- Lid of the electronics room in a robot's frame. It carries everything inside, so that it comes away as one unit.
- Coordinates (x, z) in mm from one datum.
- Rim corners: (92, 410), (175, 390), (311, 440), (316, 545), (288, 672), (140, 680), (92, 620), radius 12. A foam gasket lies on it.
- M6 threads in the rim: (281, 663), (145, 670), (101, 566), (112, 413), (303, 446).
- Board at (236, 580): M3 screws at ±33 across, 0 and ±60 up.
- Board at (155, 510): M3 screws at ±28 across, ±25 and ±75 up. Six 12 mm buttons stand on its centre line, 17 apart; their pins reach it 12 mm behind the outer face.
- Button guard: M4 at (155, 510 ± 58).
- Battery, 35 mm square, changed from outside at (258, 482); lid screws M4 at ±27 across.
- Rubber blanking plug for a 20 mm hole at (161, 632).
- Dust and splashes. 1,000 a year.

Everything mounts on one flat face, so the cover is a flat laser-cut sheet with no folds. I choose 4 mm of 5052 aluminium. It takes M4 threads directly and stays stiff enough between five screws to press a gasket. It also accepts clinched standoffs.

Fourteen standoffs of 12 mm sit in drilled 4.2 mm holes. They hold both boards 12 mm behind the outer face, where the button pins end, and leave 8 mm behind the sheet. The boards are screwed to them from behind.

The buttons have 12.3 mm holes and seal with their own rings. A 38 mm square window lets the battery out while the cover stays on. The outline follows the frame's rim, and the M6 holes are 6.6 mm. One further 20 mm hole is closed by a rubber plug. The sheet is painted.

The part in OpenSCAD (millimetres):

```openscad
// Board cover. Its x and y are the brief's x and z; the outer face lies on z = 0, and z points into the room.

$fn = 96;
eps = 0.01;

CLEARANCE_6 = 6.6;

function polar(r, angle) = [r * cos(angle), r * sin(angle)];

// A bolt circle whose holes straddle the axes.
function ring(d, count) = [for (k = [0 : count - 1]) polar(d / 2, (k + 0.5) * 360 / count)];

function mirrored(points) = concat(points, [for (p = points) if (p.y != 0) [p.x, -p.y]]);

function shifted(points, by) = [for (p = points) p + by];

BOARD_BOX = [[92, 410], [175, 390], [311, 440], [316, 545], [288, 672], [140, 680], [92, 620]];
BOARD_COVER_SCREWS = [[281, 663], [145, 670], [101, 566], [112, 413], [303, 446]];
MEASURING_BOARD_AT = [236, 580];
MEASURING_BOARD_HOLES = mirrored([[-33, 0], [33, 0], [-33, 60], [33, 60]]);
BRAKE_BOARD_AT = [155, 510];
BRAKE_BOARD_HOLES = mirrored([[-28, 25], [28, 25], [-28, 75], [28, 75]]);
STANDOFF_HOLE = 4.2;
BUTTONS = [for (k = [0 : 5]) [0, 17 * (k - 2.5)]];
BUTTON_HOLE = 12.3;
GUARD_SCREWS = mirrored([[0, 58]]);
BATTERY_AT = [258, 482];
BATTERY_SCREWS = [[-27, 0], [27, 0]];
BATTERY_WINDOW = ring(54, 4);
COVER_PLUG = [161, 632];
COVER_PLUG_HOLE = 20;
THREAD = 4;

STANDOFFS = concat(shifted(MEASURING_BOARD_HOLES, MEASURING_BOARD_AT),
                   shifted(BRAKE_BOARD_HOLES, BRAKE_BOARD_AT));

t = 4;
outline_r = 12;
window_r = 3;

module rounded_polygon(points, r) {
    offset(r = r) offset(delta = -r) polygon(points);
}

module holes(d, places) {
    for (p = places)
        translate([p.x, p.y, -eps]) cylinder(d = d, h = t + 2 * eps);
}

difference() {
    linear_extrude(t) rounded_polygon(BOARD_BOX, outline_r);

    holes(CLEARANCE_6, BOARD_COVER_SCREWS);
    holes(STANDOFF_HOLE, STANDOFFS);
    holes(BUTTON_HOLE, shifted(BUTTONS, BRAKE_BOARD_AT));
    holes(COVER_PLUG_HOLE, [COVER_PLUG]);
    holes(THREAD, shifted(GUARD_SCREWS, BRAKE_BOARD_AT));
    holes(THREAD, shifted(BATTERY_SCREWS, BATTERY_AT));

    translate([0, 0, -eps])
        linear_extrude(t + 2 * eps)
            rounded_polygon(shifted(BATTERY_WINDOW, BATTERY_AT), window_r);
}
```
